On the nose of our inspection drone stands a round housing with a satellite antenna. You design its cover. Datum: the seam with the metal base, z toward the sky.

The base is 46 mm across at the seam and has a ring 42.9 mm across that stands 3 mm up into the cover. The antenna under it is 25 mm square up to 5.6 mm above the seam, then 18 mm square up to 9.6 mm. The cover must let satellite signals through, keep showers out, and stand years of sun. It carries only wind and the odd knock. We need 200 a year.

Metal or carbon would block the signals, so the cover is plastic. ASA stands sunlight without paint. At 200 a year I turn it from rod, which needs no mould.

The bore is 43 mm, which slides over the base's ring with 0.05 mm a side and centres the cover for gluing. The outside matches the base at 46 mm, which leaves a 1.5 mm wall. The roof is 2 mm thick and its underside lies 12 mm above the seam, 2.4 mm clear of the antenna. The whole cover is 14 mm high. Small chamfers at the seam and the top edge take off the sharp corners.

The part in OpenSCAD (millimetres):

```openscad
// Puck cap.

$fn = 180;

PUCK_D = 46;
PUCK_SEAM = 28;
PUCK_H = 42;
PUCK_SPIGOT_D = 43;
PUCK_ROOF = 2;

r = PUCK_D / 2;
h = PUCK_H - PUCK_SEAM;

// Half the section of a round piece, as radius and height.
module profile() {
    polygon([
        [PUCK_SPIGOT_D / 2, 0],
        [r - 0.4, 0],
        [r, 0.4],
        [r, h - 0.5],
        [r - 0.5, h],
        [0, h],
        [0, h - PUCK_ROOF],
        [PUCK_SPIGOT_D / 2, h - PUCK_ROOF]
    ]);
}

module cap() {
    rotate_extrude() profile();
}

cap();
```
